Closing the front and the rear of a rover, this frame ties together two 12 mm side plates centred 474 mm either side of the middle, whose ends run from 322 to 630 mm above ground; higher up, the plates jut out over this frame. It also covers the edge of a floor plate whose underside is at 318. Positions count from the middle, positive to the rover's left. Just behind it at -296 sits a lamp bowl, a sphere of 125.6 mm radius centred 675 up, whose mouth must stay open. Cameras look out at -80 and -8, 660 up. A hood for a lidar takes M4 × 10 screws through its 4 mm sheet at +148, +176 and +446, 604 up; the lidar looks out between +190 and +428. Blanket ties need holes at -100 and +85, 360 up. Bulkheads carry the launch loads, so this frame bears itself and the hood at 6 g. Four a year.

As the bulkheads carry the rover, this can be an open lattice. I cut it from 8 mm 6061-T6 plate by laser and drill its holes in a jig. Eight millimetres gives the hood's M4 screws 6 mm of thread, all that they reach.

It is 964 mm wide and runs from 318 to 626 at the sides, so it covers the floor's edge and the side plates' ends, but for the top 4 mm, which keep it clear of the plates' overhang. Each side plate takes three M6 screws. Windows leave a bottom rail 34 mm high over most of the width and uprights of 11 to 16 mm.

The top edge follows what looks out over it. An arc of 126 mm radius passes under the lamp bowl with 3.5 mm to spare at the lowest point, and about 1.9 mm at the bowl's rim. Below the cameras the edge lies at 615. Between +192 and +428 it drops to 592 and then 540, to free the lidar's view, and it rises again for the hood's outer screw. Two small lugs on the bottom rail hold the tie holes. The same piece serves both ends.

CAD program (CadQuery, mm):

```python
"""End frame, drawn lying down: x toward the rover's left, y up from the ground, z through the thickness."""

import cadquery as cq

HALF_W, PLATE, END_T = 480, 12, 8
FLOOR_Z = 322
BELLY_T = 4
LAMP_Z = 614
LAMP_X = -296
SILL_LUGS = (-100, 85)
CLEARANCE = {3: 3.4, 4: 4.5, 5: 5.5, 6: 6.6, 8: 9, 10: 11}


def grid(xs, ys):
    return [(x, y) for x in xs for y in ys]


END_SCREWS = grid((HALF_W - PLATE / 2, -HALF_W + PLATE / 2), (350, 480, 605))
HOOD_SCREWS = grid((148, 176, 446), [604])


def outline(*corners, radius=0):
    """A face through corners (x, y) or (x, y, own radius)."""
    points = [c[:2] for c in corners]
    face = cq.Sketch().polygon(points + points[:1])
    for c in corners:
        if r := c[2] if len(c) > 2 else radius:
            corner = cq.selectors.NearestToPointSelector((c[0], c[1], 0))
            face = face.reset().vertices(corner).fillet(r)
    return face.reset()


def window(x0, x1, y0, y1, radius=6):
    return outline((x0, y0), (x1, y0), (x1, y1), (x0, y1), radius=radius)


edge, low, sill = HALF_W + 2, FLOOR_Z - BELLY_T, 352
lug = lambda x: [(x - 14, sill, 4), (x - 7, sill + 18, 6), (x + 7, sill + 18, 6), (x + 14, sill, 4)]

plate = outline((-edge, low), (edge, low), (edge, 626), (428, 626), (428, 540, 6), (335, 540, 6), (335, 592, 8), (192, 592, 4), (192, 615), (-400, 615, 4), (-412, 626), (-edge, 626), radius=2)
windows = [
    window(-466, -349, sill, 515),
    window(-338, -225, sill, 515),
    window(213, 323, 539, 576),
    outline((213, sill), (295, sill, 3), (295, sill - 9, 3), (466, sill - 9), (466, 523), (322, 523), (322, 435), (302, 435), (302, 523), (213, 523), radius=6),
    outline((-214, sill), *lug(SILL_LUGS[0]), (-6, sill), (-6, 590), (-155, 590), (-214, 528), radius=6),
    outline((6, sill), *lug(SILL_LUGS[1]), (202, sill), (202, 576), (175, 576), (160, 590), (6, 590), radius=6),
]

frame = (
    cq.Workplane("XY")
    .placeSketch(plate)
    .extrude(END_T)
    .cut(cq.Workplane("XY").center(LAMP_X, LAMP_Z + 58).circle(126).extrude(END_T))  # the lamp's cradle
    .cut(cq.Workplane("XY").placeSketch(*windows).extrude(END_T))
)

bores = [
    (grid(SILL_LUGS, [sill + 8]), 5),  # for the blankets' ties
    (END_SCREWS, CLEARANCE[6]),
    (HOOD_SCREWS, 4),  # threads right through
]
for points, diameter in bores:
    frame = frame.cut(cq.Workplane("XY").pushPoints(points).circle(diameter / 2).extrude(END_T))

result = frame
```
